The flat core of a hand-posed robotic hand takes the finger and thumb loads to the wrist. Coordinates in mm: X toward the thumb, Y up from the table.

- Wrist post: ledge at Y 35; M3 screws at (0, 38.5), (0, 44.5).
- Finger pivots, M4 x 0.5: (17.2, 119.1), (−1.7, 125.0). Their 2 mm pins: (16.4, 112.8), (15.6, 107.2), (−1.4, 118.7), (−1.2, 113.0).
- Fold block: M2 screws (−18.9, 73.7), (−16.0, 69.1); 2 mm pins (−20.8, 76.7), (−14.1, 66.1).
- Thumb post: M2 screws (−1, 56.6), (4.5, 52.7); 2 mm pins (−1, 60.5), (−1, 52.7).
- Cover screws, M1.6: (7, 114), (−4.5, 47), (−12, 60), (−3, 103), (15, 99).
- Two moving palm segments need the space left of X −10 and above a line through (−23.1, 80.5) that climbs at 32° toward the thumb.
- The wrist post and the fingers lie on the back face, the fold block and the thumb post on the front. Each finger's upper pin enters from the back, all other pins from the front.
- Worst load: 30 N square to the palm at Y 227.
- 20 a year, indoors.

Every neighbour meets this piece on a flat face, so it can be one plate: 7075-T6, laser-cut, with its holes drilled, reamed and tapped in a jig, then anodised.

The thickness follows from the wrist. At the upper M3 hole about 11.3 mm of width is left. With 3 mm of plate, 30 N x 182.5 mm gives 325 MPa, which this alloy bears; 2 mm would see about 730 MPa.

The outline runs taut round the holes. Each finger pivot has an eye of 4 mm radius, and the inner corners are rounded. The left edge steps in to leave the moving segments their space, and runs 1.1 mm below their line.

Pins are pressed into 1.98 mm holes, countersunk on the side where they enter. The M2 and M3 screws pass through clearance holes into their blocks. The finger pivots and cover screws have threads in the plate itself, so no nuts are needed behind it.

CAD program (FreeCAD, mm):

```python
"""Palm frame. Its back face lies at Z 0, its front face at Z 3."""

import math
import FreeCAD as App
import Part
from FreeCAD import Vector

HEAVY_M = 4
MOUTH = 0.3
PIN = 2  # hardened dowels ISO 8734 m6
PIN_TIGHT = PIN - 0.02
SMALL_M = 1.6
SPREAD_DROP = 10  # from the knuckle down to the spread pivot
SPREAD_STOP_R = 6.3
CHAIN_DROP = 22  # from the knuckle down to the lower of a finger's two pins, which holds a chain
FINGERS = {  # at, lean
    "index": ((18.5, 129), 7.5),
    "middle": ((-2, 135), -2),
}
PLATE_T = 3
PLATE_EYE = 4
FOLD_AT = (-25, 83.5)
FOLD_ANGLE = 32
FOLD_EDGE = 4.6
FOLD_SCREWS, FOLD_DOWELS = (11.5, 17), (8, 20.5)
FRAME_FREE = 2.3
HUB = (3.5, 61, 9)
POST_SCREWS, POST_DOWELS = ((-4.4, -4.5), (-8.3, 1)), ((-0.5, -4.5), (-8.3, -4.5))  # up and across from the hub
FRONT_SCREWS = [(7, 114), (-4.5, 47)]
BACK_SCREWS = [(-12, 60), (-3, 103), (15, 99)]
FOOT_T = 0.5
WEIGHT_T = 15
DECK = FOOT_T + 2 * WEIGHT_T
M3_FREE = 3.4
WRIST_STEP = 4.5
WRIST_SCREWS, TAB_W = (8, 14), 14  # above the deck


def turned(angle, x, y, about=(0, 0)):
    c, s = math.cos(math.radians(angle)), math.sin(math.radians(angle))
    return about[0] + x * c - y * s, about[1] + x * s + y * c


def on_fold(along, above):
    return turned(FOLD_ANGLE, along, above, FOLD_AT)


def on_finger(finger, along, across=0):
    at, lean = finger
    return turned(-lean, across, along, at)


def outline(discs):
    """The face inside a line drawn taut, anticlockwise, round discs (x, y, radius); a negative radius gives a hollow corner."""
    normals = [math.atan2(b[1] - a[1], b[0] - a[0]) - math.acos((a[2] - b[2]) / math.dist(a[:2], b[:2])) for a, b in zip(discs, discs[1:] + discs[:1])]
    spot = lambda disc, angle: Vector(disc[0] + disc[2] * math.cos(angle), disc[1] + disc[2] * math.sin(angle), 0)
    edges = []
    for k, disc in enumerate(discs):
        way = math.copysign(1, disc[2])
        sweep = way * (way * (normals[k] - normals[k - 1]) % math.tau)
        if 1e-6 < abs(sweep) < math.tau - 1e-6:
            edges.append(Part.Arc(*(spot(disc, normals[k - 1] + sweep * f) for f in (0, 0.5, 1))).toShape())
        edges.append(Part.LineSegment(spot(disc, normals[k]), spot(discs[(k + 1) % len(discs)], normals[k])).toShape())
    return Part.Face(Part.Wire(edges))


def mouth(d):
    """Diameter of a bore's countersink."""
    return round(d + 2 * MOUTH, 1)


def flat(discs, thickness, holes):
    """A plate with holes: x, y, diameter and, where a pin or pivot is led in, the side of its mouth, 1 or -1."""
    plate = outline(discs).extrude(Vector(0, 0, thickness))
    for x, y, d, *side in holes:
        plate = plate.cut(Part.makeCylinder(d / 2, thickness + 2, Vector(x, y, -1)))
        if side:
            z = thickness if side[0] > 0 else 0
            depth = (mouth(d) - d) / 2  # 90 degree countersink
            plate = plate.cut(Part.makeCone(mouth(d) / 2, d / 2, depth, Vector(x, y, z), Vector(0, 0, -side[0])))
    return plate


def spread_holes(finger):
    return [(*on_finger(finger, -drop), *hole) for drop, *hole in ((SPREAD_DROP, HEAVY_M), (SPREAD_DROP + SPREAD_STOP_R, PIN_TIGHT, -1), (CHAIN_DROP, PIN_TIGHT, 1))]


def plate_holes():
    holes = [(*at, SMALL_M) for at in FRONT_SCREWS + BACK_SCREWS]
    return holes + [hole for finger in FINGERS.values() for hole in spread_holes(finger)]


def spread_eye(name):
    return (*on_finger(FINGERS[name], -SPREAD_DROP), PLATE_EYE)


def under_blocks(fold, post):
    """Places on the frame, under the fold block and the thumb's post."""
    return [*(on_fold(0, -below) for below in fold), *((HUB[0] + across, HUB[1] + up) for up, across in post)]


BLOCK_SCREWS, BLOCK_DOWELS = under_blocks(FOLD_SCREWS, POST_SCREWS), under_blocks(FOLD_DOWELS, POST_DOWELS)


def plate_discs():
    """Outline of the frame"""
    tab, step = TAB_W / 2 - 1, DECK + WRIST_STEP + 1
    return [(-tab, step, 1), (tab, step, 1), (tab, 62, 1), (2, 66.5, -3), (15, 75, -16), (18, 96, 3), (18.5, 112, 3), spread_eye("index"),
            (7.5, 122, -4.5), spread_eye("middle"), (-5.5, 112, 3), (*on_fold(15, 3 - FOLD_EDGE), -3), (*on_fold(-3, -4 - FOLD_EDGE), 4),
            (-12, 55, 4), (-TAB_W / 2 - 5, 42, -5)]


holes = [*((*at, FRAME_FREE) for at in BLOCK_SCREWS), *((*at, PIN_TIGHT, 1) for at in BLOCK_DOWELS), *((0, DECK + high, M3_FREE) for high in WRIST_SCREWS)]

result = flat(plate_discs(), PLATE_T, plate_holes() + holes)
Part.show(result)
```
